This is the last gear of a toy tank's track drive: an acetal pinion of 10 teeth, module 0.5, shifted +0.3, turns it from 15 mm away at a ratio of 5:1, and it turns a knurled 4 mm steel shaft with up to 0.24 N m at 133 rpm. Along the axis from the gearbox's middle plane, the pinion's teeth can be used from 6.6 to 10.6 mm, a 21.8 mm wheel on the pinion's axis passes at 3.5 to 5.8 mm, an ABS bearing of about 8.1 mm bore lies from 10.9 to 18 mm, and the shaft enters from outside and ends at 2.6 mm; an identical gear turns on its own beyond the middle plane. It runs in grease, and we need 100,000 a year.

A 5:1 ratio on 10 teeth gives 50 teeth, and I shift them by -0.3 to keep the 15 mm centre distance. At 0.24 N m the tooth force is 0.24 / 0.0125 = 19 N. Over the full 4 mm width that is about 24 MPa at the root, which PA6 stands at a peak. Nylon also runs well against the acetal pinion.

Inward, the hub must pass the neighbour's wheel, which comes within 4.1 mm of this axis, so it is only 6.6 mm across at its end. It stops 0.25 mm short of the middle plane, clear of the twin gear. Outward, a 7.8 mm hub to 19 mm is the journal.

The bore is 0.08 under the shaft up to 12 mm, so the knurl bites over more than 8 mm; beyond that it is 4.5 mm wide and leads the shaft in. The gear is moulded, with a ring-shaped recess 2 mm deep in the web to even out the walls.

CAD program (FreeCAD, mm):

```python
"""Output gear."""

import math
import FreeCAD as App
import Part
from FreeCAD import Vector

SHAFT_D = 4
KNURL_GRIP = 0.08
MODULE, BACKLASH, PINION_SHIFT = 0.5, 0.1, 0.3
STAGES = [(10, 40), (14, 42), (10, 50)]
LAYERS = [(0.25, 3.25), (3.5, 6.3), (6.6, 10.6)]  # where each stage's wheel lies along the axes


def slope(degrees):
    return math.tan(math.radians(degrees))


def cone(start, end, d_start, d_end):
    return Part.makeCone(d_start / 2, d_end / 2, abs(end - start), Vector(0, 0, start), Vector(0, 0, math.copysign(1, end - start)))


def post(root, tip, d, draft=0.6):
    """A drafted boss or core pin, d across at its tip."""
    return cone(root, tip, d + 2 * abs(tip - root) * slope(draft), d)


def spun(profile):
    """A profile (r, z) revolved about z."""
    points = [Vector(r, 0, z) for r, z in profile]
    face = Part.Face(Part.makePolygon(points + points[:1]))
    return face.revolve(Vector(0, 0, 0), Vector(0, 0, 1), 360)


def gear_face(module, teeth, shift=0.0, turn=0.0):
    """Involute teeth of 20 degrees, the first centred at turn."""
    pitch = module * teeth / 2
    base = pitch * math.cos(math.radians(20))
    tip = pitch + module * (1 + max(-0.22, min(shift, 0.25)))
    root = pitch - module * (1.25 - shift)
    thick = module * (math.pi / 2 + 2 * shift * slope(20)) - BACKLASH / 2

    def involute(a):
        return math.tan(a) - a

    def half(r):
        return math.degrees(thick / (2 * pitch) + involute(math.radians(20)) - involute(math.acos(min(base / r, 1))))

    def at(r, degrees):
        a = math.radians(degrees)
        return Vector(r * math.cos(a), r * math.sin(a), 0)

    edges = []
    flank = (base, (base + tip) / 2, tip)
    for k in range(teeth):
        middle = turn + 360 * k / teeth
        following = turn + 360 * (k + 1) / teeth
        rising = [at(r, middle - half(r)) for r in flank]
        falling = [at(r, middle + half(r)) for r in reversed(flank)]
        foot_start = at(root, middle + half(base))
        foot_end = at(root, following - half(base))
        edges += [
            Part.LineSegment(at(root, middle - half(base)), rising[0]).toShape(),
            Part.Arc(*rising).toShape(),
            Part.LineSegment(rising[-1], falling[0]).toShape(),
            Part.Arc(*falling).toShape(),
            Part.LineSegment(falling[-1], foot_start).toShape(),
            Part.Arc(foot_start, at(root, (middle + following) / 2), foot_end).toShape(),
        ]
    return Part.Face(Part.Wire(edges))


def teeth(start, end, *sizes):
    face = gear_face(*sizes).translated(Vector(0, 0, start))
    return face.extrude(Vector(0, 0, end - start))


def shaft_lead(seat, mouth):
    """The wide part of a bore, which leads the drive shaft to its tight seat."""
    step = seat + math.copysign(0.4, mouth - seat)
    return [cone(seat, step, SHAFT_D - KNURL_GRIP, SHAFT_D + 0.5), post(mouth, step, SHAFT_D + 0.5)]


def last_wheel():
    count = STAGES[2][1]
    wheel = teeth(LAYERS[2][0], LAYERS[2][1], MODULE, count, -PINION_SHIFT, 180 / count)
    wheel = wheel.cut(spun([(4.2, LAYERS[2][0]), (10.4, LAYERS[2][0]), (10.2, 8.6), (4.4, 8.6)]))
    return wheel.fuse(post(LAYERS[2][0], LAYERS[0][0], 6.6))


gear = last_wheel().fuse(post(LAYERS[2][1], 19, 7.8)).removeSplitter()
gear = gear.cut(Part.makeCylinder((SHAFT_D - KNURL_GRIP) / 2, 19))
for lead in shaft_lead(12, 19):
    gear = gear.cut(lead)

result = gear.removeSplitter()
Part.show(result)
```
